- Carries the left front wheel of a 3 lb combat robot and shields its drive belt.
- Datum: blade axle at floor level; x rearward, y outward, z up, in mm.
- Frame: side wall along y = 34.6 + 0.32x; lugs of 4 mm radius round (28.5, 47.2) and (55.2, 56.8), tops at z 8, tapped M3 at (28, 47.5) and (55.2, 56.8).
- Wheel: 21.3 diameter, axis at x 20.7, z 10.7, tyre centred on y 60. Its M4 hexagon bolt runs in a 6 mm sleeve from y 45.5 to 53.1.
- Belt: 4 wide, centred on y 68.3, running back to a pulley at x 116.5, z 19.3. A 3 x 10 x 4 bearing presses on its back at x 100.5, z 25.6, on an M3 screw into the body's side, where the seat is at y 63.5.
- Belt tension needs 0.5 mm of adjustment each way along x.
- Fixed neighbours to clear over that travel: the nose ahead, with its back face at x 15.1; the body's lobe behind, of 11.5 mm radius round (87, 51); a 5.5 mm screw head on the body's side at x 100.5, z 13, from y 63.5 to 65.9.
- Blade above: 88 radius, underside at z 24.
- Load: 100 N up on the tyre.
- Three a year.

The arm must hold an axle, house a belt and slide, all under a spinning blade. That is one intricate piece, so I print it in PA12, upright.

Its top is at z 20.6, which leaves at least 3 mm under the blade. From the edge of the blade's circle the guard ramps up, to cover the bearing on the belt's back. Two pads clamp that bearing's inner ring.

All three M3 screws stand in slots with 0.5 mm of travel each way. The pockets round the frame's lugs have 0.7 mm of room, so the lugs never stop the slide.

The sleeve spreads the wheel's load over 7.6 mm of nylon: 100 N on the tyre gives just over 20 MPa at its edge. A hexagon pocket holds the bolt's head, so the wheel's nut needs one spanner. The wheel well clears the tyre by 1 mm. The belt channel is open on its outer side, with three screw bosses between the runs for a cover. Hollows from below save mass.

CAD program (CadQuery, mm):

```python
"""Left arm, mirrored from the right one: the finished part lies at negative y, so outward is -y here."""

from math import asin, atan2, cos, degrees, dist, pi, radians, sin, sqrt, tan
import cadquery as cq

GAP = 0.2  # between a print and its neighbour
LEAD_IN = 0.3  # chamfer on seats and spigots
TAKE_UP = 0.5  # each way, in the slots that tension a drive belt
M3_CLEAR = 3.4
M3_SINK = 6.72
PAN_PILOT = 2.7
EAR_Z = 8
FRAME_TOP = 21
FRAME_R = 33
RAIL_ANGLE, RAIL_END = 17.7, 79
EAR_R, EAR_ROOT_R, EAR_ROOM = 4, 2.2, TAKE_UP + GAP  # the room round an ear lets a side arm slide
ARM_FRONT_SCREW, ARM_REAR_SCREW = (28, 47.5), (55.2, 56.8)
ARM_FRONT_EAR = (ARM_FRONT_SCREW[0] + 0.5, ARM_FRONT_SCREW[1] - 0.3)  # set back, so that the arm keeps a wall to its axle's seat and its wheel well
LOBE_X = 87
LOBE_Y = 51
LOBE_R = 11.5
S3M = dict(back=0.5, pitch=3)
DRIVE_TEETH = 16
FRONT_TEETH = 15
FRONT_BELT_Y = 68.3
ROLLER_BEARING = dict(inner=5.2, d=10, width=4)  # 623, on the back of the belt
BODY_Y = 62
SKIN = 2.5
DRIVE_X, DRIVE_Z = 116.5, 19.3
MOUNT_T = 1.5
MOUNT_EAR = (16, 6.3)
FRONT_X = 20.7
FRONT_D = 21.3
FRONT_Z = FRONT_D / 2
ARM_FRONT, GUARD_FRONT, GUARD_BACK, RAMP_X, ARM_Z = 15.8, 29.5, 104.2, 65, 4
ARM_TOP = 20.6
WELL_Y, CHANNEL_Y, ARM_Y, STRIP_T = 53.1, 65.8, 74.5, 2
FRONT_AXLE_Y, ARM_SINK_Z, ARM_SCREW_Z, SLEEVE_D = 45.5, 20, 17.5, 6  # the axle's head overlaps the sleeve all round, and holds the wheel in the arm
BELT_ROOM, ROLLER_ROOF, STRIP_BOSS_D = 0.4, 1, 6.3
STRIP_SCREWS = [(37.9, 10.7), (57.9, 11.9), (93.5, 14.8)]


def polar(r, angle):
    return r * cos(radians(angle)), r * sin(radians(angle))


def outward(x, y, z, turn=0):
    """A workplane whose z axis points away from the robot's middle."""
    across, up = polar(1, turn)
    return cq.Workplane(cq.Plane((x, y, z), (across, 0, up), (0, 1, 0)))


def upright(y):
    """A workplane with the robot's x and z; a negative extrusion goes outward."""
    return cq.Workplane("XZ", origin=(0, y, 0))


def rail_y(x, r=FRAME_R):
    """Half the width of the frame's wedge, which is tangent to a circle round the axle."""
    return r / cos(radians(RAIL_ANGLE)) + x * tan(radians(RAIL_ANGLE))


def slot(d, travel=TAKE_UP):
    """Length and width of a hole that lets its screw move that far each way along x."""
    return 2 * travel + d, d


def lug(point, d, z=0):
    """A slot from the point towards the frame, square to its rail."""
    plane = cq.Plane((*point, z), (*polar(1, 90 + RAIL_ANGLE), 0), (0, 0, 1))
    return cq.Workplane(plane).center(-3, 0).slot2D(6 + d, d)


def tangent(point, r, hand):
    """Where a line from the point touches a circle round the origin."""
    return polar(r, degrees(atan2(point[1], point[0]) + hand * (pi / 2 - asin(r / dist(point, (0, 0))))))


def pitch_r(belt, teeth):
    return teeth * belt["pitch"] / (2 * pi)


class Loop:
    """A taut line, anticlockwise round circles (x, y, r); a circle with a negative r presses on it from outside."""

    def __init__(self, wheels):
        self.wheels = wheels
        runs = list(zip(wheels, wheels[1:] + wheels[:1]))
        leaves = [atan2(b[1] - a[1], b[0] - a[0]) - asin((b[2] - a[2]) / dist(a[:2], b[:2])) - pi / 2 for a, b in runs]
        self.meets = leaves[-1:] + leaves[:-1]
        self.wraps = [(out - on) % (2 * pi) - 2 * pi * (w[2] < 0) for w, on, out in zip(wheels, self.meets, leaves)]

    def on_wheel(self, i, angle, h):
        x, y, r = self.wheels[i]
        return x + (r + h) * cos(angle), y + (r + h) * sin(angle)

    def outline(self, workplane, h=0):
        shape = workplane.moveTo(*self.on_wheel(0, self.meets[0], h))
        for i, (on, wrap) in enumerate(zip(self.meets, self.wraps)):
            shape = shape.threePointArc(self.on_wheel(i, on + wrap / 2, h), self.on_wheel(i, on + wrap, h))
            shape = shape.lineTo(*self.on_wheel((i + 1) % len(self.wheels), on + wrap, h))
        return shape.close()


DRIVE_WHEEL = (DRIVE_X, DRIVE_Z, pitch_r(S3M, DRIVE_TEETH))
ROLLER_AT = (DRIVE_X - MOUNT_EAR[0], DRIVE_Z + MOUNT_EAR[1])  # on the guard's screw
FRONT_WHEEL = (FRONT_X, FRONT_Z, pitch_r(S3M, FRONT_TEETH))
FRONT_LOOP = Loop([DRIVE_WHEEL, (*ROLLER_AT, -ROLLER_BEARING["d"] / 2 - S3M["back"]), FRONT_WHEEL])
ARM_EARS = [ARM_FRONT_EAR, ARM_REAR_SCREW]


def ear_pocket():
    """The frame's wall with its tapped lugs under the side arm, with room round both"""
    r, end = EAR_R + EAR_ROOM, RAIL_END - 10
    ears = (
        cq.Workplane("XY")
        .polyline([(0, 0), (end, 0), (end, rail_y(end, FRAME_R + GAP)), (0, rail_y(0, FRAME_R + GAP))])
        .close()
        .extrude(EAR_Z)
    )
    for ear in ARM_EARS:
        ears = ears.union(lug(ear, 2 * r).extrude(EAR_Z))

    def at_root(edge):
        c = edge.Center()
        return 0.5 < min(dist((c.x, c.y), ear) for ear in ARM_EARS) - r < 3.5

    return ears.edges("|Z").filter(at_root).fillet(EAR_ROOT_R)


def make_right_arm():
    """Its three screws stand in slots: it slides along the frame to tension the front belt."""
    root_y, roller_w = BODY_Y + MOUNT_T, ROLLER_BEARING["width"]
    pocket_r = ROLLER_BEARING["d"] / 2 + TAKE_UP + BELT_ROOM
    roof_r = pocket_r + ROLLER_ROOF
    roller_x, roller_z = ROLLER_AT
    touch = tangent((RAMP_X - roller_x, ARM_TOP - roller_z), roof_r, -1)
    crown = (roller_x + touch[0], roller_z + touch[1])

    arm = (
        cq.Workplane("XY", origin=(0, 0, ARM_Z))
        .polyline([
            (ARM_FRONT, rail_y(ARM_FRONT, FRAME_R + GAP)), (LOBE_X, rail_y(LOBE_X, FRAME_R + GAP)), (LOBE_X, root_y),
            (GUARD_FRONT, root_y), (GUARD_FRONT, WELL_Y), (ARM_FRONT, WELL_Y),
        ])
        .close()
        .extrude(ARM_TOP - ARM_Z)
        .moveTo(LOBE_X, LOBE_Y)
        .circle(LOBE_R + TAKE_UP)
        .cutBlind(ARM_TOP - ARM_Z)
    )

    # the guard ramps up behind the blade's sweep
    belly = sqrt(roof_r**2 - (roller_z - 19) ** 2)  # half the width of the roller's roof where it dips below the guard
    back_z = roller_z + sqrt(roof_r**2 - (GUARD_BACK - roller_x) ** 2)
    guard = (
        upright(root_y)
        .polyline([(GUARD_FRONT, FRONT_Z), (34.5, FRONT_Z - 2), (34.5, 2.3), (97, 5.3), (97, 19), (roller_x - belly, 19)])
        .threePointArc((roller_x, roller_z - roof_r), (roller_x + belly, 19))
        .lineTo(GUARD_BACK, 19)
        .lineTo(GUARD_BACK, back_z)
        .threePointArc((roller_x, roller_z + roof_r), crown)
        .lineTo(RAMP_X, ARM_TOP)
        .lineTo(GUARD_FRONT, ARM_TOP)
        .close()
        .extrude(root_y - ARM_Y)
        .edges(cq.selectors.NearestToPointSelector((RAMP_X, (root_y + ARM_Y) / 2, ARM_TOP)))
        .fillet(60)
    )
    arm = arm.union(guard)

    # belt channel
    arm = arm.cut(FRONT_LOOP.outline(upright(CHANNEL_Y), S3M["back"] + BELT_ROOM).extrude(CHANNEL_Y - ARM_Y))
    arm = arm.cut(
        upright(CHANNEL_Y)
        .polyline([(FRONT_X, 2.9), (DRIVE_X, 7.6), (DRIVE_X, DRIVE_Z), (FRONT_X, FRONT_Z)])
        .close()
        .extrude(CHANNEL_Y - ARM_Y)
    )

    # the roller goes in from behind and below
    arm = arm.cut(
        outward(roller_x, CHANNEL_Y, roller_z, -45)
        .center(pocket_r, 0)
        .slot2D(4 * pocket_r, 2 * pocket_r)
        .extrude(2 * (FRONT_BELT_Y - CHANNEL_Y))
    )
    for y in (CHANNEL_Y, FRONT_BELT_Y + roller_w / 2):  # two pads clamp its inner ring
        arm = arm.union(
            outward(roller_x, y, roller_z)
            .slot2D(*slot(ROLLER_BEARING["inner"]))
            .extrude(FRONT_BELT_Y - roller_w / 2 - CHANNEL_Y)
        )

    # bosses and a rib between the belt's runs
    boss_h = ARM_Y - STRIP_T - CHANNEL_Y
    bosses = upright(CHANNEL_Y).pushPoints(STRIP_SCREWS).circle(STRIP_BOSS_D / 2).extrude(-boss_h)
    for a, b in zip(STRIP_SCREWS, STRIP_SCREWS[1:]):
        bosses = bosses.union(
            upright(CHANNEL_Y)
            .center((a[0] + b[0]) / 2, (a[1] + b[1]) / 2)
            .slot2D(dist(a, b) + STRIP_T, STRIP_T, degrees(atan2(b[1] - a[1], b[0] - a[0])))
            .extrude(-boss_h)
        )
    arm = arm.union(bosses)

    # wheel well, and the hole for the axle's sleeve
    well = outward(FRONT_X, WELL_Y, FRONT_Z)
    arm = arm.cut(well.circle(FRONT_D / 2 + 1).extrude(ARM_Y - WELL_Y))
    arm = arm.copyWorkplane(outward(FRONT_X, WELL_Y, FRONT_Z)).cskHole(
        SLEEVE_D + 0.1, SLEEVE_D + 2 * LEAD_IN, 90, depth=WELL_Y - FRONT_AXLE_Y
    )
    # holds the axle's head
    arm = arm.cut(
        outward(FRONT_X, FRONT_AXLE_Y, FRONT_Z).polyline(hexagon(7 + GAP)).close().extrude(-10)
    )

    arm = arm.cut(
        upright(root_y).pushPoints(STRIP_SCREWS).circle(PAN_PILOT / 2).extrude(-(ARM_Y - STRIP_T - root_y))
    )
    arm = arm.cut(outward(roller_x, root_y, roller_z).slot2D(*slot(M3_CLEAR)).extrude(ARM_Y - root_y))

    # hollow from below
    for pocket in (
        [(34.5, 48.5), (48, 52.6), (48, root_y - 1), (34.5, root_y - 1)],
        [(62.5, 57), (74.5, 60.8), (74.5, root_y + 0.5), (62.5, root_y + 0.5)],
    ):
        arm = arm.cut(cq.Workplane("XY").polyline(pocket).close().extrude(ARM_TOP - SKIN).edges("|Z").fillet(1.5))
    arm = arm.cut(ear_pocket())

    arm = arm.cut(
        cq.Workplane("XY").pushPoints([ARM_FRONT_SCREW, ARM_REAR_SCREW]).slot2D(*slot(M3_CLEAR)).extrude(ARM_TOP)
    )
    sink = (M3_SINK - M3_CLEAR) / 2
    arm = arm.cut(
        cq.Workplane("XY", origin=(*ARM_FRONT_SCREW, ARM_SINK_Z - sink))
        .slot2D(*slot(M3_SINK))
        .extrude(ARM_TOP - ARM_SINK_Z + sink)
        .faces("<Z")
        .edges()
        .chamfer(sink)
    )
    return arm.cut(lug(ARM_REAR_SCREW, 9, ARM_SCREW_Z).extrude(FRAME_TOP - ARM_SCREW_Z))


def hexagon(af):
    """The corners of a hexagon with two flats square to x."""
    return [polar(af / 2 / cos(radians(30)), 30 + 60 * i) for i in range(6)]


right = make_right_arm()

result = right.mirror("XZ")
```
